A welding positioner's head tilts 90 degrees by hand, and this part gives a fixed clamp something to grip at any angle. It is screwed to the head's flat end, which has M8 threads at (±57, -10.5) and (±30, -58) mm from the tilt axis, rearward then up. A 63 mm round collar stands out of that face on the axis. The clamp's M10 stud is fixed to the frame at 95.5 mm radius and 305 degrees, counted from rearward through up; the head turns the same way from level. On the stud, a 40 × 28 mm shoe with a round-ended tongue, 24 × 12.4 mm, presses from the head's side, and a 31.75 mm spacer from the other. The clamp pulls up to 4.2 kN and must hold up to 111 N m. The part must also stop the head at level. Head and frame are 18.75 mm apart. Make 300 a year.

Two friction faces at 95.5 mm need 111 / (2 × 0.15 × 0.0955) = 3.9 kN, within the clamp's 4.2, so a plain plate with an arc slot is enough and teeth aren't needed. I laser cut it from 1/4 inch S235 and powder coat it.

The slot is 13 mm wide for the 12.4 mm tongue. Its round end, centred near 308 degrees, meets the tongue when the head is level, which makes the stop. The other end lies about 30 degrees beyond vertical, so it never limits the tilt. The outer radius of 116 mm leaves a 14 mm rim outside the slot.

A 63.5 mm notch, open at the top, fits round the collar. The four 9 mm holes lie 58 to 65 mm from the axis, and their washers stay clear of the spacer. The clamp's drag, 111 / 0.0955 = 1160 N, both pushes and turns the plate on its screws, so the worst one sees about 720 N at full tilt. That is only 20 MPa on an M8's 36.6 mm².

The part in CadQuery (millimetres):

```python
"""Quadrant."""

import math
import cadquery as cq

CLEARANCE = {3: 3.4, 4: 4.5, 5: 5.5, 6: 6.6, 8: 9, 10: 11}  # holes for metric screws
COLLAR_D = 63
QUADRANT_R, QUADRANT_T, QUADRANT_TOP = 116, 6.35, 20  # 1/4 inch plate for 6
SLOT_R, SLOT_W, LEVER_ANGLE = 95.5, 13, 305
QUADRANT_SCREWS = [(-57, -10.5), (-30, -58), (30, -58), (57, -10.5)]
TONGUE_L = 24
TONGUE_W = 12.4
TONGUE_REACH = (TONGUE_L - TONGUE_W) / 2
SLOT_END = LEVER_ANGLE + math.degrees((TONGUE_REACH - 0.24) / SLOT_R)  # meets the tongue with the table level


def polar(radius, angle):
    """The point at a radius and an angle in degrees."""
    return radius * math.cos(math.radians(angle)), radius * math.sin(math.radians(angle))


SLOT_MID = (180 + SLOT_END) / 2
SLOT_OUTER, SLOT_INNER = SLOT_R + SLOT_W / 2, SLOT_R - SLOT_W / 2

quadrant = (
    cq.Workplane("XY")
    .moveTo(-QUADRANT_R, 0)
    .threePointArc((0, -QUADRANT_R), (QUADRANT_R, 0))
    .lineTo(QUADRANT_R, QUADRANT_TOP)
    .lineTo(-QUADRANT_R, QUADRANT_TOP)
    .close()
    .extrude(QUADRANT_T)
    .edges("|Z and >Y")
    .fillet(2)
    # collar opening
    .faces(">Z")
    .workplane(origin=(0, 0, 0))
    .pushPoints([(0, COLLAR_D / 2)])
    .slot2D(2 * COLLAR_D + 0.5, COLLAR_D + 0.5, 90)
    .cutBlind(-QUADRANT_T)
    # curved slot
    .faces(">Z")
    .workplane(origin=(0, 0, 0))
    .moveTo(-SLOT_OUTER, 0)
    .threePointArc(polar(SLOT_OUTER, SLOT_MID), polar(SLOT_OUTER, SLOT_END))
    .tangentArcPoint(polar(SLOT_INNER, SLOT_END), relative=False)
    .threePointArc(polar(SLOT_INNER, SLOT_MID), (-SLOT_INNER, 0))
    .tangentArcPoint((-SLOT_OUTER, 0), relative=False)
    .close()
    .cutBlind(-QUADRANT_T)
    # screw holes
    .faces(">Z")
    .workplane(origin=(0, 0, 0))
    .pushPoints(QUADRANT_SCREWS)
    .hole(CLEARANCE[8])
)

result = quadrant
```
